This gear sits on a servomotor and drives the flange axis of a robot's wrist. The motor gives 11.5 N m, 28.7 at peak, at up to 4,000 rpm and in both directions.

From the motor's mounting face:
- The shaft is 22 mm across from a shoulder at 8 mm to its end at 58 mm. It has a 6 mm key between 21 and 53 mm, and an M8 thread in its end with a 28 mm washer.
- The mating wheel has 51 teeth, module 2, 20°, at 100 mm centres. Its teeth lie between 25 and 37 mm.
- The motor goes in with the gear already on it, through a 110 mm bore that is 42 mm deep. Beyond 50 mm only a 44 mm bore is left, down to 76 mm.

It runs in grease. A reduction follows, so a little backlash is harmless. We can't grind teeth. Yearly need: 400.

The centre distance settles the teeth: 100 mm at module 2 needs 100 teeth in all, so this gear has 49. Its tip is 102 mm across and passes the 110 mm bore with 4 mm to spare.

It is 16MnCr5, turned, hobbed, broached and case-hardened, with only the bore ground. The teeth stay as hobbed. They are cut 0.12 mm thin, so they don't bind after hardening. At peak they carry 28.7 / 0.049 = 586 N.

The teeth run from 24 to 38 mm, 1 mm past the wheel on each side, so small errors along the shaft don't cost contact.

The hub is 40 mm across, which fits the 44 mm bore and leaves 6 mm of steel over the keyway. It starts on the shaft's shoulder and ends at 59 mm, 1 mm past the shaft, so the end washer clamps the gear and not the shaft. The keyway runs right through for the broach.

The model, in CadQuery:

```python
"""T motor pinion."""

import math
import cadquery as cq

SHAFT_D, SHAFT, KEY = 22, 58, 6
MOTOR_SHOULDER = 8
CASING_REAR = 262
MODULE, FACE = 2, 12
TEETH = 49
GEAR_PLANE = 287
HUB_D = 40
BACKLASH = 0.12


def polar(r, angle):
    return r * math.cos(math.radians(angle)), r * math.sin(math.radians(angle))


def half_tooth(module, teeth, r, backlash=BACKLASH):
    """Half the angle, in degrees, that a 20 degree involute tooth takes up at radius r."""
    base = module * teeth / 2 * math.cos(math.radians(20))
    involute = lambda a: math.tan(a) - a
    return math.degrees((math.pi * module / 2 - backlash) / (module * teeth) + involute(math.radians(20)) - involute(math.acos(min(base / r, 1))))


def tooth_gaps(module, teeth, start, end):
    """The gaps between spur teeth along z; one tooth points to +x."""
    pitch = module * teeth / 2
    root, tip = pitch - 1.25 * module, pitch + 1.2 * module
    gaps = cq.Workplane("XY", origin=(0, 0, start))
    for k in range(teeth):
        middle = 360 * (k + 0.5) / teeth
        left, right = ([polar(r, middle + hand * (180 / teeth - half_tooth(module, teeth, r))) for r in (root, pitch, tip)] for hand in (1, -1))
        gaps = (
            gaps.moveTo(*right[0])
            .threePointArc(right[1], right[2])
            .lineTo(*left[2])
            .threePointArc(left[1], left[0])
            .close()
        )
    return gaps.extrude(end - start)


start, seat = GEAR_PLANE - CASING_REAR - 1, SHAFT + 1
end = start + FACE + 2
keyway_reach = SHAFT_D / 2 + 2.8  # DIN 6885

rim = (
    cq.Workplane("XY", origin=(0, 0, start))
    .circle(MODULE * (TEETH + 2) / 2)
    .extrude(end - start)
    .edges()
    .chamfer(0.5)
)
hub = cq.Workplane("XY", origin=(0, 0, MOTOR_SHOULDER)).circle(HUB_D / 2).extrude(seat - MOTOR_SHOULDER)
bore = cq.Workplane("XY").circle(SHAFT_D / 2).extrude(90)
keyway = cq.Workplane("XY").center(keyway_reach / 2, 0).rect(keyway_reach, KEY).extrude(90)

result = (
    rim.union(hub)
    .cut(bore)
    .faces("<Z or >Z")
    .edges()
    .chamfer(0.5)
    .cut(tooth_gaps(MODULE, TEETH, start, end))
    .cut(keyway)
)
```
